- The front stretch of the band that closes the gap between a drone's canopy and its lower deck, and one of six feet that hold the canopy down. 60 a year.
- Datum: top of the lower deck, on the machine's upright axis.
- Canopy: 2 mm ASA, its lower edge 53 mm up. The edge lies 203 mm ahead of the axis in the middle and about 199 mm ahead at 65 mm to either side.
- Deck: an M4 screw comes up through it 182 mm ahead of the axis. The deck's front edge is at 190 mm.
- Arms leave at 30° to either side, and each needs an 84 mm wide gap.
- Spray and wash water must be able to run out between band and deck.
- Loads are light: the canopy's weight, downwash, and hands lifting it off for service.

Sixty a year of a curved strip with a foot, a tongue and a bead doesn't pay for a mould, so it is sintered in PA12, which needs no supports.

The arm gaps fix its ends and leave a strip about 130 mm wide. Its wall is 2.5 mm. The lower edge stays 7 mm above the deck and ahead of it, so water runs out. A bead 10 mm high and 1.5 mm proud stiffens that edge.

At the top the canopy's edge rests on the band. A 2.5 mm tongue rises 9 mm inside the skin. It stands upright while the skin leans in by about 0.55 mm over that height, so the 0.7 mm left for glue at the edge shrinks to about 0.15 mm at the tip. That is less than the 0.3 mm by which a sintered part may be out, so the tongue is first tried in the canopy dry, and its tip sanded where it binds.

The foot is a 12 mm post, joined to the band by an 8 mm thick tab. Its hole takes a heat-set M4 insert, since a thread in nylon would wear with repeated removal. The hole is 5.6 mm wide, which leaves a 3.2 mm wall round it; a 5 mm hole would be 0.6 mm too narrow for the usual M4 insert. Two fine grooves, one along and one upright, mark the outside.

The part in OpenSCAD (millimetres):

```openscad
// Rim nose. x points ahead from the machine's upright axis and z up; the top of the lower deck lies at z = 818.

$fn = 96;
eps = 0.01;

ARM_ANGLE = 30;  // the arms on either side of the nose
ARM_Z = 895;
ARM_STEP = 48;
GLUE = 0.1;
CLAMP_NEAR = 29;
CLAMP_FAR = CLAMP_NEAR + ARM_STEP;
FLOOR_Z = ARM_Z - CLAMP_FAR;
CANOPY_Z = 871;
CANOPY_WALL = 2;
RIM_Z = 825;
RIM_WALL = 2.5;
LIP_H = 10;
// fine seams on the rim; the upright one is measured from the band's foremost points, beside the middle, and comes out about 0.3 deep
RIM_SEAM_Z = 865;
LINE_W = 0.8;
LINE_DEEP = 0.4;
// the canopy's lower edge
WIDE = 200.5;
LONG = 202.5;
NOSE = 197;
SPINE = 110;
NOTCH_W = 84;
RIM_TAB = 182;

COUNT = 14;   // points on a quarter of the canopy's edge
SMOOTH = 16;  // facets between two points

// A round dome and a long spine, blended where they meet.
function reach(t) =
    let (c = cos(t), s = sin(t),
         dome = pow(pow(c / LONG, 2.35) + pow(s / WIDE, 2.35), -1 / 2.35),
         ridge = pow(pow(c / NOSE, 3.6) + pow(s / SPINE, 3.6), -1 / 3.6),
         blend = (0.08 + 0.3 * c * s) * max(dome, ridge))
    max(dome, ridge) + pow(max(blend - abs(dome - ridge), 0), 3) / (6 * blend * blend);

// The front left quarter of the canopy's edge, in even steps from the nose.
function canopy_quarter() =
    let (fine = [for (k = [0:300]) reach(k * 0.3) * [cos(k * 0.3), sin(k * 0.3)]],
         run = [for (s = 0, i = 0; i <= 300; s = s + norm(fine[min(i + 1, 300)] - fine[i]), i = i + 1) s],
         xs = [for (i = [0:300]) [run[i], fine[i][0]]],
         ys = [for (i = [0:300]) [run[i], fine[i][1]]])
    [for (k = [0:COUNT]) let (s = run[300] * k / COUNT) [lookup(s, xs), lookup(s, ys)]];

function unit(v) = v / norm(v);

// The inner points of a line that runs anticlockwise, with each side moved in.
function inset(points, by) =
    [for (i = [1:len(points) - 2])
        let (u = unit(points[i] - points[i - 1]),
             v = unit(points[i + 1] - points[i]),
             k = by / (1 + u * v))
        points[i] + k * [-u[1] - v[1], u[0] + v[0]]];

// Slopes of the smooth curve through the points; the first and last stay as given.
function slopes(p, m, rounds = 30) =
    rounds == 0 ? m :
    slopes(p, [for (i = [0:len(p) - 1])
        i == 0 || i == len(p) - 1 ? m[i]
            : (3 * (p[i + 1] - p[i - 1]) - m[i - 1] - m[i + 1]) / 4], rounds - 1);

// A smooth curve through the points, which start on the x axis.
function curve(p) =
    let (n = len(p) - 1,
         m = slopes(p, [for (i = [0:n])
             i == 0 ? [0, p[1][1]] : i == n ? p[n] - p[n - 1] : (p[i + 1] - p[i - 1]) / 2]))
    [for (i = [0:n - 1], k = [0:SMOOTH - 1])
        let (u = k / SMOOTH, w = 1 - u)
        (1 + 2 * u) * w * w * p[i] + u * w * w * m[i]
            + u * u * (3 - 2 * u) * p[i + 1] - u * u * w * m[i + 1]];

EDGE = canopy_quarter();
FRONT = max([for (p = EDGE) p[0]]);

// The front of the canopy's lower edge, moved in.
module rim_plan(by) {
    half = curve(inset(concat([[EDGE[1][0], -EDGE[1][1]]], EDGE), by));
    polygon(concat(half, [for (i = [len(half) - 1:-1:1]) [half[i][0], -half[i][1]]]));
}

module slab(by, z, h) {
    translate([0, 0, z]) linear_extrude(h) rim_plan(by);
}

module seam() {
    difference() {
        slab(-1, RIM_SEAM_Z - LINE_W / 2, LINE_W);
        slab(LINE_DEEP, RIM_Z, 60);
    }
}

// The space between the notches for the two arms.
module between_arms() {
    tip = NOTCH_W / 2 / sin(ARM_ANGLE);
    far = 150;
    translate([0, 0, RIM_Z - 5])
        linear_extrude(70)
            polygon([[tip, 0],
                     [tip + far, -far * tan(ARM_ANGLE)],
                     [tip + far, far * tan(ARM_ANGLE)]]);
}

// The band under the canopy, with its bead and the tongue that is bonded inside the canopy.
module band() {
    inner = CANOPY_WALL + 0.7;
    tongue = inner + RIM_WALL;
    intersection() {
        difference() {
            union() {
                slab(-1.5, RIM_Z, LIP_H);
                slab(0, RIM_Z + LIP_H - eps, CANOPY_Z - GLUE - RIM_Z - LIP_H + eps);
                slab(inner, CANOPY_Z - 1, LIP_H);
            }
            slab(tongue, RIM_Z - 1, 60);
            slab(RIM_WALL, RIM_Z - 1, CANOPY_Z - RIM_Z - 4);
            seam();
            translate([FRONT - 2 * LINE_DEEP, -LINE_W / 2, RIM_Z + LIP_H])
                cube([2 * LINE_DEEP + 1, LINE_W, CANOPY_Z - RIM_Z - LIP_H]);
        }
        between_arms();
    }
}

module foot() {
    intersection() {
        translate([RIM_TAB, 0, RIM_Z + 1])
            linear_extrude(8)
                hull() {
                    for (y = [-2, 2]) translate([-1, y]) circle(6);
                    translate([49, -8]) square([1, 16]);
                }
        slab(1, RIM_Z, 20);
    }
}

// The stretch of the band between two arms, with a foot that stands on the lower deck.
difference() {
    union() {
        foot();
        translate([RIM_TAB, 0, FLOOR_Z]) cylinder(d = 12, h = 12);
        band();
    }
    // for a heat-set M4 insert
    translate([RIM_TAB, 0, FLOOR_Z - eps]) cylinder(d = 5.6, h = 10 + eps);
}
```
